This piece joins a robot's forearm to its hollow reducer and holds the shaft that steadies both. Measure z along the axis from the reducer case's seat.

- **Reducer:** output face at z 39, with a spigot of 63.96 mm, 2.5 mm high, and eight M5 threads on a 78 mm circle, the first at 22.5°. The fixed housing ends at z 38.
- **Shaft:** a steel sleeve, 55.01 mm outside, which comes through from the reducer's side. It must be fast in your piece and run true, because its far end turns in a bearing 169 mm behind the reducer's.
- **Forearm:** a 118 mm socket, 12 mm deep, with its floor at z 51 and a 74 mm bore beyond. Six M6 screws come from its side on a 106 mm circle, the first at 30°, with 11 mm left for thread. A 5 mm dowel at radius 52, 0°, clocks it.

The drive peaks at 100 N m, and bending reaches about 180 N m. Keep it light. 300 a year.

Three fits must share one axis: reducer spigot, sleeve and forearm socket. That makes it a turned piece, in 6061-T6 to keep the forearm light, with its holes drilled afterwards.

The disc is 118 mm across and 12 mm thick, from z 39 to 51, and fills the socket. A 64 mm recess, 3 mm deep, centres it on the spigot.

The sleeve is bonded. Its bore is 55.08 mm, which leaves 0.035 mm all round for adhesive. A hub of 66 mm, reaching to z 79, makes the bond 37 mm long so that it can resist bending, and clears the forearm's bore by 4 mm. The gap alone doesn't hold the sleeve true: 0.07 mm of play in 37 mm lets it lean, and at the far bearing, 203 mm from the bond's middle, that is 0.07 / 37 x 203 = 0.38 mm off the axis. So the two are cured on a mandrel that centres both.

The eight M5 heads are sunk 5.5 mm. At 100 N m each screw passes 100 / 0.039 / 8 = 320 N by friction, which at 0.15 needs 2.1 kN of preload. Tightened to 6 N m, an M5 gives about 6 kN. The M6 holes are tapped right through the disc.

CAD program (CadQuery, mm):

```python
"""J4 output flange."""

import cadquery as cq

LEAD_IN = 0.5

CLEARANCE = {5: 5.5}
COUNTERBORE = {5: 9.5}
PILOT_PLAY = 0.04
GLUE_PLAY = 0.08

REAR_BEARING = (55, 72, 9)  # 6811

J4_OUTPUT_FACE = 39
J4_SPIGOT = 64
J4_OUTPUT_SCREW, J4_OUTPUT_GRIP = 5, 6.5
OUTPUT_FLANGE_D, OUTPUT_FLANGE_THICK, OUTPUT_HUB = 118, 12, (66, 28)
TUBE_SCREW = 6
TUBE_DOWEL, SMALL_DOWEL = (52, 0), (5, 10)

z0, z1, r, c = J4_OUTPUT_FACE, J4_OUTPUT_FACE + OUTPUT_FLANGE_THICK, (OUTPUT_FLANGE_D - PILOT_PLAY) / 2, LEAD_IN
seat, bore, hub, end = J4_SPIGOT / 2, (REAR_BEARING[0] + GLUE_PLAY) / 2, OUTPUT_HUB[0] / 2, z1 + OUTPUT_HUB[1]

outside = [(r - c, z0), (r, z0 + c), (r, z1 - c), (r - c, z1), (hub, z1), (hub, end - 1), (hub - 1, end)]
inside = [
    (seat + c, z0), (seat, z0 + c), (seat, z0 + 3), (bore + c, z0 + 3),
    (bore, z0 + 3 + c), (bore, end - c), (bore + c, end),
]

flange = (
    cq.Workplane("XZ")
    .polyline(outside + inside[::-1])
    .close()
    .revolve(360, (0, 0, 0), (0, 1, 0))
)

tube_face = cq.Workplane("XY", origin=(0, 0, z1))

flange = (
    flange.copyWorkplane(tube_face)
    .polarArray(78 / 2, 22.5, 360, 8)
    .cboreHole(CLEARANCE[J4_OUTPUT_SCREW], COUNTERBORE[J4_OUTPUT_SCREW], OUTPUT_FLANGE_THICK - J4_OUTPUT_GRIP)
    .copyWorkplane(tube_face)
    .polarArray(106 / 2, 30, 360, 6)
    .hole(TUBE_SCREW)
    .copyWorkplane(tube_face)
    .pushPoints([TUBE_DOWEL])
    .cskHole(SMALL_DOWEL[0], SMALL_DOWEL[0] + 2 * LEAD_IN, 90, depth=SMALL_DOWEL[1] / 2)
)

result = flange
```
